A cover is needed over the heated head of a benchtop acid machine. Datum: x from the cover's middle, y back from the plinth's front, z up from the bench.

- It stands on a floor at z 50, before a wall at y 205. The floor's front lip, from y −8 to −6.5, rises to z 56, and what runs down the cover must drip behind it. The next cover begins at x −106.5.
- A round block, 130 mm across, comes up through it to z 127 at x 13, y 114.
- The wall has two headed studs at x −94 and −78, z 107: neck 2.5 mm, 1.7 long, head 4.5.
- The floor's right side sheet, outer face x 104.4, has M3 nuts at y 50 and 170, z 60.
- Behind that sheet lies a bay of 230 V terminals, from y 57 to 201 and up to z 99. It is open to the right, and the cover's side must close it.
- A plate and pipes pass to the rear below z 112, from x −66 to 95.
- A hood leaning back 25° shuts on two pads at x −35 and 61, z 64.5. Its side edges come down to z 123.5.
- It must come off forwards after a 20 mm lift, with block and wall in place.
- Air beneath reaches 90 °C; nitric or sulphuric acid may drip on it.
- Yearly need: 60.

Heat and acid rule out plastic sheet, so this is 1.5 mm 304, laser-cut, folded and passivated. It stands strong nitric acid, but sulphuric acid eats it when hot, or once it has drawn water from the air. Drips must be taken up at once with an acid-proof absorbent, and the sheet then wiped damp.

The front slopes back 25° to match the hood. The top lies at z 121, which leaves 2.5 mm under the hood's sides and lets the block stand 6 mm proud. The 132 mm hole clears the block by 1 mm all round, so the deck lifts straight over it.

At the rear, a 22 mm flange has two 3 mm slots, open at the bottom. They drop over the stud necks and hold the deck to the wall without a screw that would have to be reached from behind. Only the right side is screwed. It also closes the mains bay, so it has no vents, and the mains plug must be pulled and the head left to cool before the deck comes off. The flange is cut away up to z 112 where plate and pipes pass; a 9 mm edge stays above them. The top also has 59 holes of 3 mm in two rows near the front.

CAD program (CadQuery, mm):

```python
"""Etch deck, drawn about its own middle. The x constants below count from a point 488 to the left of that middle."""

import math
import cadquery as cq

T, WALL_T = 1.5, 2  # stainless sheet; the two walls that carry the hoods are thicker
FOLD = 2 * T  # outer radius of a bend, whose inner radius is one thickness
SEAM = 0.5  # between two flanges at a corner
CLEAR = {3: 3.4, 4: 4.5, 5: 5.5, 6: 6.6, 8: 9}
MAIN_X = 372
MAIN_HALF = 222
ETCH_X = 501  # middle of the etch hood of the main unit
STEP_X = 382  # where the acid deck meets the etch deck
FOOT_H, POST_H = 12, 35
FLOOR_Z = FOOT_H + T
PAN_Z = FLOOR_Z + POST_H
PAN_TOP = PAN_Z + T
WALL_Y = 205
SLOPE = 25  # deck fronts, hood fronts and visor lips lean back by this
DECK_NOSE_Y, DECK_NOSE_Z = -5, 57
ETCH_DECK_Z = 121
ETCH_DECK_X, ETCH_DECK_HALF = (MAIN_X + MAIN_HALF + STEP_X) / 2, (MAIN_X + MAIN_HALF - STEP_X) / 2
PERFORATION_D, PERFORATION_PITCH, PERFORATIONS, PERFORATION_ROWS = 3, 6, 30, (32.5, 37)
SIDE_SCREW_Z = 60
DECK_SCREW_Y = (50, 170)
DECK_HOOKS = [(394, 107), (410, 107)]  # x, z of the keyhole studs that this deck drops onto
HOOK_SLOT = 3
WALL_NOTCH_X, WALL_NOTCH_Z = (422, 583), 112  # way for the support plate, the head's lines and the conduit
HEAD_Y = 114
BLOCK_HOLE = 132
SIN, COS, TAN = (f(math.radians(SLOPE)) for f in (math.sin, math.cos, math.tan))
FLANGE_Z = ETCH_DECK_Z - 22  # lower edge of the rear flange


def deck_y(z, before=0):
    """Where the deck's sloped front, or a plane so far before it, crosses the height z."""
    return DECK_NOSE_Y + (z - DECK_NOSE_Z) * TAN - before / COS


# Front, top and rear flange, folded from one strip between the side bends
nose = (DECK_NOSE_Y, DECK_NOSE_Z)
nose_inside = (DECK_NOSE_Y + T * COS, DECK_NOSE_Z - T * SIN)
strip = (
    cq.Workplane("YZ", origin=(FOLD - ETCH_DECK_HALF, 0, 0))
    .polyline([
        nose,
        (deck_y(ETCH_DECK_Z), ETCH_DECK_Z),
        (WALL_Y, ETCH_DECK_Z),
        (WALL_Y, FLANGE_Z),
        (WALL_Y - T, FLANGE_Z),
        (WALL_Y - T, ETCH_DECK_Z - T),
        (deck_y(ETCH_DECK_Z - T, -T), ETCH_DECK_Z - T),
        nose_inside,
    ])
    .close()
    .extrude(2 * (ETCH_DECK_HALF - FOLD))
    .edges("|X").edges(">>Z[-2]").fillet(FOLD - T)
    .edges("|X and >Z").fillet(FOLD)
)

# The front and the rear flange reach the full width below their bends
setback = FOLD * math.tan(math.radians((90 - SLOPE) / 2))
front_y, front_z = deck_y(ETCH_DECK_Z) - setback * SIN, ETCH_DECK_Z - setback * COS
front = (
    cq.Workplane("YZ", origin=(-ETCH_DECK_HALF, 0, 0))
    .polyline([nose, (front_y, front_z), (front_y + T * COS, front_z - T * SIN), nose_inside])
    .close()
    .extrude(2 * ETCH_DECK_HALF)
)
rear = cq.Workplane("XY", origin=(0, WALL_Y - T, FLANGE_Z)).box(
    2 * ETCH_DECK_HALF, T, ETCH_DECK_Z - FOLD - FLANGE_Z, centered=(True, False, False)
)

# Top and sides, with the side bends ending where the front and rear bends begin
bend_y = deck_y(ETCH_DECK_Z) + setback
bend_length = WALL_Y - FOLD - bend_y
channel_plane = cq.Workplane("XY", origin=(0, bend_y, PAN_TOP))
inside = (
    channel_plane
    .box(2 * (ETCH_DECK_HALF - T), bend_length, ETCH_DECK_Z - T - PAN_TOP, centered=(True, False, False))
    .edges("|Y and >Z").fillet(FOLD - T)
)
channel = (
    channel_plane
    .box(2 * ETCH_DECK_HALF, bend_length, ETCH_DECK_Z - PAN_TOP, centered=(True, False, False))
    .edges("|Y and >Z").fillet(FOLD)
    .cut(inside)
)

# Side flanges, a seam away from the front and the rear flange
gap = T + SEAM
cheek = [
    (DECK_NOSE_Y + 1, PAN_TOP),
    (WALL_Y - gap, PAN_TOP),
    (WALL_Y - gap, ETCH_DECK_Z - FOLD),
    (deck_y(ETCH_DECK_Z - FOLD, -gap), ETCH_DECK_Z - FOLD),
    (DECK_NOSE_Y + 1, DECK_NOSE_Z + (1 - gap / COS) / TAN),
]
left = cq.Workplane("YZ", origin=(-ETCH_DECK_HALF, 0, 0)).polyline(cheek).close().extrude(T)
right = left.translate((2 * ETCH_DECK_HALF - T, 0, 0))

part = strip.union(front).union(rear).union(channel).union(left).union(right)

# Slots for the hooks, open at the bottom of the rear flange
wall = cq.Workplane("XZ", origin=(0, WALL_Y, 0))
for x, z in DECK_HOOKS:
    part = part.cut(
        wall.center(x - ETCH_DECK_X, FLANGE_Z)
        .slot2D(2 * (z - FLANGE_Z + HOOK_SLOT / 2 + SEAM), HOOK_SLOT, 90)
        .extrude(WALL_T)
    )

# Screws in the right side
part = (
    part.copyWorkplane(cq.Workplane("YZ", origin=(ETCH_DECK_HALF, 0, 0)))
    .pushPoints([(y, SIDE_SCREW_Z) for y in DECK_SCREW_Y])
    .hole(CLEAR[3], 2 * T)
)

# Block hole and perforations in the top
part = (
    part.copyWorkplane(cq.Workplane("XY", origin=(ETCH_X - ETCH_DECK_X, HEAD_Y, ETCH_DECK_Z)))
    .hole(BLOCK_HOLE, 2 * T)
)
for row, y in enumerate(PERFORATION_ROWS):
    part = (
        part.copyWorkplane(cq.Workplane("XY", origin=(0, y, ETCH_DECK_Z)))
        .rarray(PERFORATION_PITCH, 1, PERFORATIONS - row, 1)
        .hole(PERFORATION_D, 2 * T)
    )

# Notch in the rear flange
notch = (
    cq.Workplane("XY")
    .box(WALL_NOTCH_X[1] - WALL_NOTCH_X[0], 2 * WALL_T, 60)
    .edges("|Y").fillet(3)
    .translate((sum(WALL_NOTCH_X) / 2 - ETCH_DECK_X, WALL_Y, WALL_NOTCH_Z - 30))
)
result = part.cut(notch)
```
